One M4 x 10 button screw keeps each removable tail panel on its rod. Design the block inside the panel that guides the rod and holds the screw's thread.

All sizes are from the point where the screw's axis crosses the rod's. The rod is 12 mm across with a 1.5 mm wall and slides through when the panel comes off. It has a 4.3 mm hole for the screw's tip, which must enter the wall to lock it. The screw comes from above through a 16 mm hole in the skin, whose underside is 17 mm up; the lower skin is as far below. The root rib's face stands 15 mm inboard, and the block is glued to it. Foam all round can be cut to suit.

Expect a 100 N pull along the rod and frequent undoing in the field. 120 a year.

Frequent undoing rules out a thread in plastic, so the block is printed in ASA and takes a brass M4 insert.

It is 29.8 mm long, 19 wide and 25.5 high. One end is glued to the rib, and the length guides the rod. The bore is 12.2 mm. Printing the block on its end stands the bore upright, so it comes out round and needs no support.

The screw's seat lies 13.5 mm above the rod's axis. From there the 10 mm screw reaches down to 3.5. The rod's wall lies between 6 and 4.5, so the tip passes right through it and locks the panel by shear. The insert ends 7.5 mm up, clear of the bore.

A 16 mm recess, 2 deep, matches the hole in the skin and gives the head and key room. The top stays about 1.5 mm under the skin.

The part in FreeCAD (millimetres):

```python
"""Tail screw well."""

import FreeCAD as App
import Part
from FreeCAD import Vector

PLY = 3
TAIL_RODS = {"Tail rod": (1345, 12, 1.5, 215), "Tail pin": (1455, 8, 1, 40)}  # station, diameter, wall, reach into the panel
TAIL_SCREW_X, TAIL_SCREW_HOLE, TAIL_SCREW_SEAT, TAIL_WELL_W = 18, 16, 13.5, 19

top = TAIL_SCREW_SEAT + 2
length = 2 * (TAIL_SCREW_X - PLY - 0.1)
part = Part.makeBox(length, TAIL_WELL_W, top + 10, Vector(-length / 2, -TAIL_WELL_W / 2, -10))
part = part.cut(Part.makeCylinder(TAIL_RODS["Tail rod"][1] / 2 + 0.1, 40, Vector(-20, 0, 0), Vector(1, 0, 0)))
part = part.cut(Part.makeCylinder(2.5, top))  # for a brass insert
part = part.cut(Part.makeCylinder(TAIL_SCREW_HOLE / 2, top - TAIL_SCREW_SEAT, Vector(0, 0, TAIL_SCREW_SEAT)))

result = part
Part.show(result)
```
